A rigid cradle has to hold the upper arm at the tip of an arm support's lever, open on one side so that the arm can be laid in, with one design for left and right and 1,000 a year. The lever is a 20 x 13 mm tube that ends 13 mm beyond an 8 mm pivot pin; the cradle swivels on that pin 20° each way and stops there, on flanged bushes (10 mm outside, 5.5 mm long, 1 mm flange), with 1 mm of friction washers behind the lever. Arms are 92 to 115 mm across, plus 5.7 mm of padding in the cradle, and lie in front of the lever: the load of 69 N acts up to 73 mm from the lever's middle plane, in sweat and detergent water, and a sewn pad must slip over the cradle and off again for washing.

The load's offset governs the shape: 69 N × 73 mm = 5.0 N m tries to twist the cradle off the lever. A single cheek would put that on one short bush. I let the shell reach round the lever as a clevis, with a bush on each side, about 20 mm apart. That gives some 250 N a bush plus a share of the load itself, so I count on 300 N. A 4 mm rib carries the moment from the clevis 72° round the cradle's first bend.

Glass-filled nylon, moulded, gives clevis, rib and curve in one piece. The tool parts at half height, which makes the shell symmetric, so it fits both arms. The wall is 4.2 mm there and thins to 3.5 mm at the edges for draft. The clevis's side walls flare by 20°, which frees the core and forms the swivel's stops.

The cradle bends 90° at 29 mm radius and 70° at 60 mm, and stays open beyond. Lined, it is about 110 mm wide, so it squeezes the thickest arms by 5 mm, and their middle stays within 73 mm of the lever's. Both bush seats are reamed in line after moulding.

The part in CadQuery (millimetres):

```python
"""Cuff shell."""

import math
import cadquery as cq

LEVER_W = 20
CUFF_SWING = 20
SHELL_Y = 7.5
SHELL_T = 4.2
SHELL_H = 52
SHELL_START = -26
CLEVIS_H, CLEVIS_WALL = 18, 5  # the shell reaches round the lever, and has a bush on each side of it
SHELL_RIB, SHELL_RIB_T, SHELL_RIB_KNEE = 72, 4, (31, -6, 12)  # a rib from the clevis to so many degrees round the first bend; its corner in x, y, radius
SHELL_LAND = 1.5  # straight on each side of the parting
CRADLE_FLAT = 8
CRADLE_PLAN = [(90, 29, 32), (70, 60, 8)]
BUSH_8 = (8, 10, 5.5, 15)
WAVE_H = 0.6
SHIM_T = 0.2


def sin(degrees):
    return math.sin(math.radians(degrees))


def cos(degrees):
    return math.cos(math.radians(degrees))


def tan(degrees):
    return math.tan(math.radians(degrees))


SHELL_IN = SHELL_Y + SHELL_T
CHEEK_Y = -SHELL_Y - WAVE_H - 2 * SHIM_T  # the inner face of the clevis behind the lever


def cradle_points(y, cut_back):
    """One side of the shell's section: its start, then the ends of its lines and the middles and ends of its arcs."""
    points = [(SHELL_START + cut_back, y), (CRADLE_FLAT, y)]
    heading = 0
    for k, (angle, radius, run) in enumerate(CRADLE_PLAN):
        r = radius + SHELL_IN - y
        px, py = points[-1]
        cx, cy = px - r * sin(heading), py + r * cos(heading)
        for turn in (heading + angle / 2, heading + angle):
            points.append((cx + r * sin(turn), cy - r * cos(turn)))
        heading += angle
        px, py = points[-1]
        length = run - k * cut_back
        points.append((px + length * cos(heading), py + length * sin(heading)))
    return points


def cradle_section(z, grow, cut_back):
    """The shell across the arm; grow thickens it for draft."""
    a = cradle_points(SHELL_IN + grow, cut_back)
    b = cradle_points(SHELL_Y - grow, cut_back)
    return (
        cq.Workplane("XY", origin=(0, 0, z))
        .moveTo(*a[0])
        .lineTo(*a[1])
        .threePointArc(a[2], a[3])
        .lineTo(*a[4])
        .threePointArc(a[5], a[6])
        .lineTo(*a[7])
        .lineTo(*b[7])
        .lineTo(*b[6])
        .threePointArc(b[5], b[4])
        .lineTo(*b[3])
        .threePointArc(b[2], b[1])
        .lineTo(*b[0])
        .close()
        .val()
    )


def clevis_section(z):
    """The tube round the lever's tip, at a height over the pivot. Its side walls open out, and are the stops of the swivel."""
    crest, draft = LEVER_W / 2 / cos(CUFF_SWING) + 0.05, z * tan(0.7)
    side, back = crest + CLEVIS_WALL - draft, CHEEK_Y - SHELL_T + draft
    inner, floor, top = crest + z * tan(CUFF_SWING), CHEEK_Y - draft, SHELL_IN - 1
    return (
        cq.Workplane("XY", origin=(0, 0, z))
        .moveTo(side, top)
        .lineTo(side, back + 2)
        .tangentArcPoint((side - 2, back), relative=False)
        .lineTo(-side + 2, back)
        .tangentArcPoint((-side, back + 2), relative=False)
        .lineTo(-side, top)
        .lineTo(-inner, top)
        .lineTo(-inner, floor)
        .lineTo(inner, floor)
        .lineTo(inner, top)
        .close()
        .val()
    )


def shell_rib():
    """It carries the overhang of the arm from the cradle's bend into the clevis."""
    radius = CRADLE_PLAN[0][1]

    def bend(angle, depth):
        return CRADLE_FLAT + (radius + depth) * sin(angle), SHELL_IN + radius - (radius + depth) * cos(angle)

    wall = LEVER_W / 2 + CLEVIS_WALL - 1
    x, y, knee_radius = SHELL_RIB_KNEE
    points = [
        (wall, CHEEK_Y - SHELL_T + 1),
        (x, y),
        *[bend(SHELL_RIB * share, SHELL_T / 2) for share in (1, 0.8, 0.6, 0.4, 0.2)],
        (wall, SHELL_IN - 1),
    ]
    return (
        cq.Workplane("XY")
        .polyline(points)
        .close()
        .extrude(SHELL_RIB_T / 2)
        .edges(cq.selectors.NearestToPointSelector((x, y, SHELL_RIB_T / 4)))
        .fillet(knee_radius)
    )


def cuff_shell_moulding():
    cradle = cq.Solid.makeLoft(
        [cradle_section(0, 0, 0), cradle_section(SHELL_LAND, 0, 0), cradle_section(SHELL_H / 2, -0.35, 4)], True
    )
    clevis = cq.Solid.makeLoft([clevis_section(0), clevis_section(CLEVIS_H / 2)], True)
    return (
        cq.Workplane(obj=cradle)
        .union(cq.Workplane(obj=clevis))
        .union(shell_rib())
        .mirror("XY", union=True)
    )


bore = (
    cq.Workplane("XZ", origin=(0, SHELL_IN, 0))
    .circle(BUSH_8[1] / 2)
    .extrude(SHELL_IN - CHEEK_Y + SHELL_T)
)

result = cuff_shell_moulding().cut(bore)
```
